A sheet-steel cover rides with the cutting head of a laser machine. Operators open it daily to reach the head's windows. This part is the door, which forms the cover's front and the front of its left side.

Datum: x = 0 is the cover's middle; y = 0 is the upright seam on the left, forward negative; z = 0 is the top of the fixed skirt below.

- The cover's outer faces are at x = ±92, its front at y = -205. The fixed top's underside is at z = 405, and the fixed left side begins at y = 1.
- Two hinges at z = 69 and 345 have their pin at x = -98, y = 0. Their leaves lie on the door's outside, with M4 screws 14 and 28 forward of the pin.
- A 40 N magnet sits inside the right front edge, at x = 76 to 90, z = 187 to 227, with its face at y = -203.
- The head reaches forward to y = -134.
- The cover accelerates at 0.8 g, sideways and forward. An emergency stop brakes it from 2 m/s within 95 mm, at 21 m/s², at worst in both directions at once.
- 60 a year.

Front and side open together, so the head is reached from two directions. One sheet with one upright fold does it: 2 mm DC01, laser-cut, bent and powder-coated. The fold stiffens the door without a frame, and the steel is what the magnet holds.

The front is 184 wide, the side 204 deep, and the door 402 high. That leaves gaps of 1 mm at the top and 2 at the skirt and the seam. Four holes of 5.4 mm take M4 clinch nuts for the hinge leaves, as 2 mm of sheet is too thin for a thread.

A rounded tab, 90 high, stands out 22 mm past the right edge for the fingers. Pulling there takes about 2 x 40 x 181 / 201 = 72 N, as the door needs two magnets.

The door weighs 2.5 kg, and its centre of mass lies 0.15 m forward of the pin and 0.05 m to the right of it. At 0.8 g sideways and forward at once it pulls open with 2.5 x 7.85 x (0.15 + 0.05) = 3.9 N m, against the 40 x 0.181 = 7.2 of one magnet. An emergency stop at 21 m/s² in both directions brings 2.5 x 21 x 0.2 = 10.5 N m. That exceeds one magnet by 45%, and the door could swing open then. So the cover's designer is asked for a second 40 N magnet above the first, at z = 277 to 317, with two more 4.5 mm screw holes in the cover's right side. The two hold 2 x 7.2 = 14.5 N m. The door's front is plain steel at both, and needs no feature for them.

Edges are broken by 0.3 mm.

The model, in OpenSCAD:

```openscad
// Hood door. The brief's y = 0 lies at y = -150 here, and its z = 0 at z = -7; x is the same.

$fn = 96;

SHEET = 2;
BEND_R = 2;
CLINCH_4 = 5.4;  // holes for M4 clinch nuts, which carry the threads in thin sheet
EDGE_BREAK = 0.3;  // of the cut edges that a hand meets
CARRIAGE_HALF = 90;
HOOD_FRONT = -355;
HOOD_SEAM = -150;
HOOD_TOP = 400;
DOOR_LOW = -5;
DOOR_GAP = 2;
HINGE_ZS = [62, 338];
HINGE_HOLES = [14, 28];
DOOR_TAB = [22, 90];  // for the fingers, on the door's free edge
DOOR_TAB_Z = 110;
HOOD_OUT = CARRIAGE_HALF + SHEET;

edge = HOOD_SEAM - DOOR_GAP / 2;
height = HOOD_TOP - SHEET - 1 - DOOR_LOW;
bend_out = BEND_R + SHEET;
eps = 0.01;

// A flat wall along x from the bend, with its top, bottom and free end chamfered on both sides.
module wall(length) {
    hull() {
        translate([-eps, EDGE_BREAK, 0])
            cube([length + eps, SHEET - 2 * EDGE_BREAK, height]);
        translate([-eps, 0, EDGE_BREAK])
            cube([length + eps - EDGE_BREAK, SHEET, height - 2 * EDGE_BREAK]);
    }
}

// A quarter turn about z, with its top and bottom chamfered on both sides.
module bend() {
    rotate_extrude(angle = 90)
        polygon([
            [BEND_R + EDGE_BREAK, 0],
            [bend_out - EDGE_BREAK, 0],
            [bend_out, EDGE_BREAK],
            [bend_out, height - EDGE_BREAK],
            [bend_out - EDGE_BREAK, height],
            [BEND_R + EDGE_BREAK, height],
            [BEND_R, height - EDGE_BREAK],
            [BEND_R, EDGE_BREAK]
        ]);
}

module tab_outline(r = 12) {
    offset(r = r)
        square([2 * DOOR_TAB[0] - 24, DOOR_TAB[1] - 24], center = true);
}

module tab() {
    hull() {
        translate([0, 0, EDGE_BREAK])
            linear_extrude(SHEET - 2 * EDGE_BREAK)
                tab_outline();
        linear_extrude(SHEET)
            tab_outline(12 - EDGE_BREAK);
    }
}

module hood_door() {
    difference() {
        union() {
            // front
            translate([-HOOD_OUT + bend_out, HOOD_FRONT, DOOR_LOW])
                wall(2 * HOOD_OUT - bend_out);
            // hinge side
            translate([-HOOD_OUT + SHEET, HOOD_FRONT + bend_out, DOOR_LOW])
                rotate([0, 0, 90])
                    wall(edge - HOOD_FRONT - bend_out);
            translate([-HOOD_OUT + bend_out, HOOD_FRONT + bend_out, DOOR_LOW])
                rotate([0, 0, 180])
                    bend();
            translate([HOOD_OUT, HOOD_FRONT + SHEET, DOOR_TAB_Z])
                rotate([90, 0, 0])
                    tab();
        }
        // hinge screws; round holes stay sharp for clinch nuts
        for (z = HINGE_ZS, y = HINGE_HOLES)
            translate([-HOOD_OUT - eps, HOOD_SEAM - y, z])
                rotate([0, 90, 0])
                    cylinder(d = CLINCH_4, h = SHEET + 2 * eps);
    }
}

hood_door();
```
